Fill the field below a window in the lifting door of a laser cutter. The door's frame is 35 mm square steel tube: uprights with their centre lines 792 mm apart, a bottom tube, and a window bar whose centre line is 519 mm above the bottom tube's underside. The next fields begin at the uprights' centre lines, and the window pane is bonded to the upper half of the bar. The filling lies on the frame's front face, must stop scattered laser light and sparks, and adds to the weight that the door's drive lifts. The door has three such fields, so 900 pieces are needed a year.

Light and sparks call for closed metal and the drive calls for little weight, so this is a flat sheet of DC01, 1.5 mm thick and about 4.8 kg. In 2 mm it would weigh 1.6 kg more without closing the field any better.

The blank is 790 x 519 mm. At each side it stops 1 mm short of the upright's centre line and still lies 16.5 mm on the tube. Two neighbours thus share one upright, with 2 mm between them for tolerance, and the tube behind blocks that gap to light. The upper edge ends on the window bar's centre line and leaves the other half to the pane.

It is laser cut with 1 mm corners and stitch welded to the tubes. The frame gives the stiffness, so the sheet needs no folds.

CAD program (CadQuery, mm):

```python
"""Door lower skin."""

import cadquery as cq

DOOR_Z = (738, 1805)
DOOR_PANEL = 792
WINDOW_Z = (1312, 1610)
DOOR_SKIN = 1.5
EDGE = (35, 55, 4)

STILE_Z = (DOOR_Z[0] + EDGE[1], DOOR_Z[1])

width = DOOR_PANEL - 2
height = WINDOW_Z[0] - STILE_Z[0]

result = (
    cq.Workplane("XY")
    .rect(width, height)
    .extrude(DOOR_SKIN)
    .edges("|Z")
    .fillet(1)
)
```
